A vacuum pump pushes its gas out through two ports, each closed by a flap that lets nothing back in. 6,000 flaps are needed a year, all alike.

Lengths are from the port's centre, along the flap:
- Port: Ø10 mm, in a flat iron floor.
- Well round it: 20 mm wide with 4.5 mm corners, from 12 mm beyond the port to 42 mm behind it.
- Clamp: two M4 screws at 21 and 31 mm, through a steel spacer 19 × 9 × 1.5 mm with round ends. A steel stop, 16 mm wide, presses down on the spacer and on the flap round it.
- Over the port the stop slopes up at 10°; the flap must bend to it and close by itself.
- Closed, it holds 0.15 MPa.
- It lies under mineral oil at 75 °C or more and moves up to 2,800 times a minute.

A flap that is its own hinge and spring has to be elastic, and hot oil calls for FKM. Cut from 2 mm sheet with a steel-rule die, it needs no mould.

It is 50 × 17 mm with 4 mm corners, which leaves 1.5 to 2 mm to the well's walls. It covers the port by 3.5 mm at the sides and 5 mm at the end. Closed, the gas pushes with 0.15 × 78.5 = 12 N. Round the port's edge that is 12 / (π × 10 × 2) = 0.19 MPa of shear, which is low for this rubber.

A window of 19 × 9 mm fits round the spacer. The screws then clamp steel on steel, and the rubber is squeezed from 2 to 1.5 mm, a quarter, however hard they are tightened. The strips beside the window are 4 mm wide, enough to cut cleanly.

The model, in CadQuery:

```python
"""Exhaust flap. The origin is the middle of its underside; the port's centre is at x = -15.

WELL_X (the flap's middle) and FLAP_SCREWS are measured from the pump's shaft.
"""

import cadquery as cq

WELL_X = -9
FLAP_SCREWS = (-3, 7)
FLAP_L = 50
FLAP_W = 17
FLAP_T = 2
SPACER_W = 9
FLAP_HOLES = [(x - WELL_X, 0) for x in FLAP_SCREWS]

(x0, _), (x1, _) = FLAP_HOLES

result = (
    cq.Workplane("XY")
    .box(FLAP_L, FLAP_W, FLAP_T, centered=(True, True, False))
    .edges("|Z")
    .fillet(4)
    .faces(">Z")
    .workplane(origin=(0, 0, 0))
    .center((x0 + x1) / 2, 0)
    .slot2D(x1 - x0 + SPACER_W, SPACER_W)
    .cutThruAll()
)
```
